In our pipe-welding frame two parallel rods guide the clamps and also serve as fixed piston rods, while the cylinders travel. Distances run from the inner face of the wheel end plate.

- 0 to 46 mm: the fixed clamp, with a 28 mm sleeve bore. It must be squeezed against the plate. An M12 screw comes through the plate, with a 20 mm pilot that reaches in 7 mm.
- Beyond it, a sliding clamp and two cylinder glands, with bushes and seals for 35 f7.
- 556 mm: middle of the piston, bore 35 mm with an O-ring, fitted from the foot end. Split collars, 3 mm thick, at 546.5 and 562.1 mm take its thrust. A 1.5 mm retaining ring sits at 568.25 mm.
- 804 mm: the foot end plate, which may stand 1 mm nearer. An M12 screw holds a cap whose 24 mm pilot ends 10 mm inside the plate.

Thrust is 14 kN each way, at 140 bar. Clamps and pipe weigh 1.2 kN per rod. Mud and rain reach the rod. 800 a year.

Bushes, seals and the sliding clamp all run on one surface, so the rod is a single C45 bar, turned, ground in one pass to 34.92 mm and hard-chromed 0.02 mm thick against mud and wear.

It is 801.5 mm long. At the wheel end it steps down to 27.96 mm for the sleeve and stops 0.5 mm short of the plate, so the screw pulls the step against the clamp and not the rod against the plate. The step and the end bores are masked from the chrome, which would bring the step to 28.00 mm and leave it no play in the sleeve. At the foot end 2 mm stays free for the plate's position.

Two grooves, 3.4 mm wide with a 31 mm root, hold the collars, and a shallower one the retaining ring. The unloaded flanks that the piston's O-ring must climb have a 0.7 x 2 mm lead-in, or they would cut it.

The smallest section under thrust is at the tapped wheel end: 14,000/501 = 28 N/mm². Weight, even if all in the middle, bends the rod there with 57 N/mm²: 1,200 · 804/4 over 4,200 mm³.

Each end has a bore 8 mm deep for its pilot, with M12 behind.

CAD program (CadQuery, mm):

```python
"""Guide rod. One bar, ground in one pass, from the foot end at z = 0; its step bears on the sleeve of the fixed clamp."""

import cadquery as cq

SPAN = 804  # between the end plates
CLAMP_X = (-365, -73, 159, 379)  # the first two travel
ROD_D = 35
EDGE, CHAMFER = 0.5, 1  # broken edges, chamfered ends
LEAD_IN, LEAD_IN_L = 0.7, 2  # where a seal or a press fit enters
SLIP = 0.04
DRILL_POINT = 0.3  # of the drill's diameter
PITCH = {6: 1, 8: 1.25, 10: 1.5, 12: 1.75, 14: 2, 16: 2}  # ISO 261
EAR_W = 46
CHROME = 0.02  # hard chrome
ROD_GROUND = ROD_D - SLIP - 2 * CHROME  # 35 f7 once it is plated
BARREL_D = 60
GLAND_L = 38
SPIGOT_L = 9
PISTON_L = 22
WEAR_W = 4
WEAR_AT = 6.6
SPLIT_ROOT = 31
SPLIT_T = 3
SPLIT_ROOM, RETAINER_ROOM = 0.4, 0.5  # end room for the collars' strip, and between keeper and retaining ring
RETAINER_ROOT = 33
RETAINER_GROOVE = 1.6
KEEPER_AT = WEAR_W / 2 - WEAR_AT
PILOT_D = 20
PILOT_DEPTH = 8
STEP_D = 28
END_TAP = (34, 40)
CAP_PILOT_D = 24
END_GAP = 2
GLAND_X = (CLAMP_X[0] + EAR_W / 2, CLAMP_X[1] - EAR_W / 2)
CYLINDER_X = sum(GLAND_X) / 2
BARREL_L = GLAND_X[1] - GLAND_X[0] - 2 * GLAND_L
STROKE = BARREL_L - 2 * SPIGOT_L - PISTON_L
PISTON_X = CYLINDER_X + STROKE / 2
ROD_X = END_GAP - SPAN / 2
ROD_L = SPAN - END_GAP - EDGE  # it ends short of the wheel plate, so that its step squeezes the fixed clamp
STEP_AT = ROD_L + EDGE - EAR_W
RETAINER_AT = PISTON_X - ROD_X - (PISTON_L + RETAINER_GROOVE) / 2 - RETAINER_ROOM
SPLIT_AT = (KEEPER_AT - SPLIT_T / 2, (PISTON_L - SPLIT_T) / 2)  # the collars, from the piston's seal
SPLIT_GROOVE, SPLIT_GROOVES = SPLIT_T + SPLIT_ROOM, [PISTON_X - ROD_X + z for z in SPLIT_AT]
GROOVE_LEAD_INS = (RETAINER_AT + RETAINER_GROOVE / 2, SPLIT_GROOVES[0] + SPLIT_GROOVE / 2)  # the unloaded flanks that the piston's O-ring climbs on its way in


def turned(*points):
    """Radius and height of a turned shape, to revolve about z."""
    return cq.Workplane("XZ").polyline(points).close().revolve(360, (0, 0, 0), (0, 1, 0))


def ring(bore, outside, length, start=0):
    return cq.Workplane("XY", origin=(0, 0, start)).circle(outside / 2).circle(bore / 2).extrude(length)


def tapped(d, depth, drilled):
    """A blind tapped hole from z = 0 up, with its drill's point."""
    core = round(d - PITCH[d], 1)
    return turned((0, 0), (d / 2, 0), (d / 2, depth), (core / 2, depth), (core / 2, drilled), (0, drilled + DRILL_POINT * core))


def piloted_thread(pilot, d, depths):
    """A tapped hole in a rod's end, behind a bore H7 that centres what screws on."""
    r = pilot / 2
    bore = turned((0, 0), (r + EDGE, 0), (r, EDGE), (r, PILOT_DEPTH), (0, PILOT_DEPTH))
    return bore.union(tapped(d, *depths))


r = ROD_GROUND / 2
rod = (
    turned((0, 0), (r - LEAD_IN, 0), (r, LEAD_IN_L), (r, STEP_AT - LEAD_IN_L), (r - LEAD_IN, STEP_AT), (0, STEP_AT))
    .faces(">Z").workplane()
    .circle((STEP_D - SLIP) / 2).extrude(ROD_L - STEP_AT)
    .faces(">Z").edges().chamfer(CHAMFER)
)
for z in SPLIT_GROOVES:
    rod = rod.cut(ring(SPLIT_ROOT, BARREL_D, SPLIT_GROOVE, z - SPLIT_GROOVE / 2))
rod = rod.cut(ring(RETAINER_ROOT, BARREL_D, RETAINER_GROOVE, RETAINER_AT - RETAINER_GROOVE / 2))
for z in GROOVE_LEAD_INS:
    rod = rod.cut(turned((r - LEAD_IN, z), (r, z), (r, z + LEAD_IN_L)))
rod = rod.cut(piloted_thread(CAP_PILOT_D, 12, END_TAP))
rod = rod.cut(piloted_thread(PILOT_D, 12, END_TAP).rotate((0, 0, 0), (1, 0, 0), 180).translate((0, 0, ROD_L)))

result = rod
```
